A motor controller sits on each arm of a spraying drone, in the rotor's downwash. Its lid must keep water out and carry away the heat.

Datum: arm axis; x outward, z up; mm.

- Base: outline x −65 to 91, 74 wide; the lid's rim lies at z 30.8 on a foam gasket.
- Fixing: M4 screws from below at (−34, ±32) and (72, ±32), ending at z 41.
- Twelve transistors within x 17 to 54, y ±32; a pressed thermal pad brings their top to z 47.2.
- Three 7.6 mm leads leave at the outer end, at y −13, 0 and 13, z 50.2, through a rubber grommet 43.2 wide at the rim and reaching z 55.9 when free; the lid squeezes it to 42 and z 55.4.
- Their lugs and screws at x 72 need room up to z 54.
- The rotor passes above: stay below z 80.
- Heat: 60 W at 40 °C. Rain must drain off.
- 16,000 a year.

With 60 W to shed and a closed box to form, one aluminium die casting does both jobs. At 16,000 a year the die pays back.

The roof over the transistors is low, with its underside at z 47.2 on the thermal pad and only 2.4 mm of metal above. From it rise 122 square pins, 3.4 mm at the foot and 16.4 mm tall. They work whichever way the downwash turns, and add about 226 cm² of surface. I expect about 25 K of rise, to be tested.

The pins stand in a shallow tray, so two 4 mm slots across it let rain out at the sides. Beyond them the roof steps up over the lugs, and the end wall is notched for the grommet with 3° sides.

Four bosses take the M4 screws from below, so no hole passes the roof. The walls are 2.4 mm, with draft on every side.

The model, in build123d:

```python
"""Controller heat sink. Pin fins in a tray, between the end cover and the hood over the motor's terminals: 60 W at about 25 K in the downwash."""

import math
from build123d import *

DIE_DRAFT = 1.5
SHUT_OFF_DRAFT = 3  # at notches, where the two halves of a tool shut on each other
X, Y, Z = Vector(1, 0, 0), Vector(0, 1, 0), Vector(0, 0, 1)


def hole(at, along, d, depth, **more):
    """A drilled hole; tap, ream and countersink name its finish, thread the length that is tapped."""
    return dict(at=tuple(at), along=tuple(along), d=d, depth=depth, **more)


ESC_START = -65
ESC_END = 91
ESC_WIDTH = 74
ESC_WALL = 2.4
ESC_DECK, ESC_GASKET, ESC_ROOF, ESC_FINS = 28.8, 2, 58, 66
ESC_RIM = ESC_DECK + ESC_GASKET
FIN_FIELD, FIN_SIDE, FIN_PITCH = (-44, 59), 3.4, (7, 6.6)
FIN_DRAINS = (-20, 50)  # slots that empty the fins' tray
ESC_SCREWS = [(x, s * 32) for x in (-34, 72) for s in (1, -1)]
ESC_BOARD_Z = 42.4
ESC_BOARD_T = 2
GROMMET_HALF = 21
GROMMET_TOP = 55.4
FET_HIGH = 2.3
FET_PAD_T = 0.5
ESC_CEILING = ESC_BOARD_Z + ESC_BOARD_T + FET_HIGH + FET_PAD_T
PLANES, AXES = {"x": Plane.YZ, "y": Plane.XZ, "z": Plane.XY}, {"x": X, "y": Y, "z": Z}
CUT = Mode.SUBTRACT


def rect(u0, u1, v0, v1, r=0, at=((0, 0),)):
    with BuildSketch() as sketch:
        with Locations(*at), Locations(((u0 + u1) / 2, (v0 + v1) / 2)):
            if r:
                RectangleRounded(abs(u1 - u0), abs(v1 - v0), r)
            else:
                Rectangle(abs(u1 - u0), abs(v1 - v0))
    return sketch.sketch


def plate(length, width, r=0, at=((0, 0),)):
    return rect(-length / 2, length / 2, -width / 2, width / 2, r, at)


def disc(d, at=((0, 0),), bore=0):
    with BuildSketch() as sketch:
        with Locations(*at):
            Circle(d / 2)
            if bore:
                Circle(bore / 2, mode=CUT)
    return sketch.sketch


def diamond(side, at):
    return plate(side, side, at=[Pos(*spot) * Rot(0, 0, 45) for spot in at])


def outline(points, r=0):
    """A polygon; a third number rounds that corner, r all the others."""
    if sum(a[0] * b[1] - a[1] * b[0] for a, b in zip(points, points[1:] + points[:1])) < 0:
        points = points[::-1]
    with BuildSketch() as sketch:
        Polygon(*[p[:2] for p in points], align=None)
        for p in points:
            if radius := p[2] if len(p) > 2 else r:
                fillet(sketch.vertices().sort_by_distance((*p[:2], 0))[0], radius)
    return sketch.sketch


def pad(axis, sketch, start, end, draft=0, mode=Mode.ADD):
    """Extrudes a sketch along an axis, narrowing by the draft. Its coordinates are y, z across x; x, z across y; x, y across z."""
    faces = [Pos(AXES[axis] * start) * (PLANES[axis] * face) for face in sketch.faces()]
    return extrude(faces, abs(end - start), dir=AXES[axis] * math.copysign(1, end - start), taper=draft, mode=mode)


def turned(profile, axis="z", mode=Mode.ADD, arc=360):
    """Revolves points (radius, place along the axis)."""
    plane = Plane.XZ if axis == "z" else Plane((0, 0, 0), x_dir=Y, z_dir=-Z)
    return revolve(plane * outline(profile).face(), Axis.Z if axis == "z" else Axis.X, arc, mode=mode)


def drill(holes):
    sizes = lambda h: (h["d"], h["depth"], h.get("countersink", 0))
    for d, depth, sink in sorted(set(map(sizes, holes))):
        mouth = [(sink / 2 + 2, -2), (d / 2, (sink - d) / 2)] if sink else [(d / 2, -2)]
        with BuildPart(mode=Mode.PRIVATE) as tool:
            turned([(0, -2), *mouth, (d / 2, depth - 0.3 * d), (0, depth)])
        with Locations(*[Plane(h["at"], z_dir=h["along"]) for h in holes if sizes(h) == (d, depth, sink)]):
            add(tool.part, mode=CUT)


def esc_plan(inset=0.0):
    return rect(ESC_START + inset, ESC_END - inset, inset - ESC_WIDTH / 2, ESC_WIDTH / 2 - inset, 9 - inset)


def grommet_notch():
    with BuildPart() as notch:
        pad("z", rect(ESC_END - 7, ESC_END + 5, -GROMMET_HALF, GROMMET_HALF), ESC_RIM, GROMMET_TOP, SHUT_OFF_DRAFT)
    return notch.part


ESC_SINK_HOLES = [hole((*at, ESC_RIM), Z, 4, 16, tap=4, thread=12.5) for at in ESC_SCREWS]
machined = True

w, half, floor = ESC_WALL, ESC_WIDTH / 2, ESC_CEILING + ESC_WALL
(near, far), (along, across) = FIN_FIELD, FIN_PITCH
with BuildPart() as sink:
    pad("z", esc_plan(), ESC_RIM, ESC_FINS, DIE_DRAFT)
    fillet(sink.faces().sort_by(Axis.Z)[-1].edges(), 4)
    pad("z", rect(near - 1, ESC_END + 5, -half - 5, half + 5), ESC_FINS, ESC_ROOF, 3, CUT)
    with BuildPart(mode=CUT):
        pad("z", esc_plan(w), ESC_RIM, ESC_FINS - w, 2)
        pad("z", rect(near - w - 1, ESC_END + 5, -half - 5, half + 5), ESC_FINS, ESC_ROOF - w, 2, CUT)
        pad("z", rect(near - w - 1, far + w + 0.3, -half - 5, half + 5), ESC_FINS, ESC_CEILING, 2, CUT)
        pad("z", plate(9.6, 14.6, 4.7, [(x, y + math.copysign(2, y)) for x, y in ESC_SCREWS]), ESC_ROOF - w, ESC_RIM, 2, CUT)
    pad("z", rect(near, far, w + 0.6 - half, half - w - 0.6, 3), ESC_ROOF, floor, 2, CUT)
    pad("z", plate(4, ESC_WIDTH + 4, at=[(x, 0) for x in FIN_DRAINS]), ESC_ROOF, floor, 2, CUT)
    pad("z", diamond(FIN_SIDE, [(near + 6 + along * (i + j % 2 / 2), across * j) for j in range(-4, 5) for i in range(14 - j % 2)]), floor, ESC_FINS, 2)
    add(grommet_notch(), mode=CUT)
    pad("z", disc(3, ESC_SCREWS), ESC_RIM, ESC_RIM + 9, 2, CUT)
    if machined:
        drill(ESC_SINK_HOLES)

result = sink.part
```
